Where a 7 mm PVC-sheathed mains cord leaves a power strip, it must not be bent sharply over the edge of the housing.

Measured inward from the housing's end face, on the cord's axis:
- The end wall is split through the axis. Its upper half is 2.0 mm thick, its lower half 2.2 mm, and the hole is 9.5 mm across.
- A web stands 4.4 mm in, above the cord. Between wall and web there is room for a radius of 7 mm.
- The part is threaded on the cord and laid into the upper half before the lower half closes. It must then stay in place when the cord is pushed or pulled about.
- A separate clamp takes the pull on the cord.
- It may project up to 25 mm.
- Indoor use, 150,000 a year.

The sleeve has to yield with the cord, so it is moulded in soft PVC, in a mould parted along its axis with a tapered side core for the bore.

A neck of 9.5 mm fills the hole. Behind it, a 13 mm flange, 2 mm thick, lies between the end wall and the web, so the sleeve can be neither drawn out nor pushed in. The groove is 2.4 mm wide and takes the thicker half of the wall with 0.2 mm to spare. Because the wall is split, the flange never has to be squeezed through the hole.

Outside, the sleeve carries the cord for 16 mm and tapers from 10.5 to 10 mm. The bore narrows from 7.4 mm at the back to 7 mm at the tip: it threads on easily, fits the cord at the mouth and lets the core pin withdraw. The tip's outer edge is rounded by 0.5 mm.

CAD program (CadQuery, mm):

```python
"""Cord sleeve. Along x, outward from the housing's end face; its groove takes both halves of the end wall."""

import cadquery as cq

ROOT_R = 0.5
PLAY = 0.2
BASE_WALL = 2.2
CORD_D = 7
GROMMET_LENGTH, GROMMET_TIP_D, GROMMET_ROOT_D = 16, 10, 10.5
NECK_D, FLANGE_D, FLANGE, GROMMET_BORE = 9.5, 13, 2, 7.4
GROMMET_BACK = -(BASE_WALL + PLAY + FLANGE)

back, groove = GROMMET_BACK, GROMMET_BACK + FLANGE
sleeve = (
    cq.Workplane("XY")
    .polyline([
        (GROMMET_LENGTH, CORD_D / 2), (GROMMET_LENGTH, GROMMET_TIP_D / 2), (0, GROMMET_ROOT_D / 2), (0, NECK_D / 2),
        (groove, NECK_D / 2), (groove, FLANGE_D / 2), (back, FLANGE_D / 2), (back, GROMMET_BORE / 2),
    ])
    .close()
    .revolve(360, (0, 0, 0), (1, 0, 0))
    .faces(">X").edges(cq.selectors.RadiusNthSelector(-1)).fillet(ROOT_R)
)

result = sleeve
```
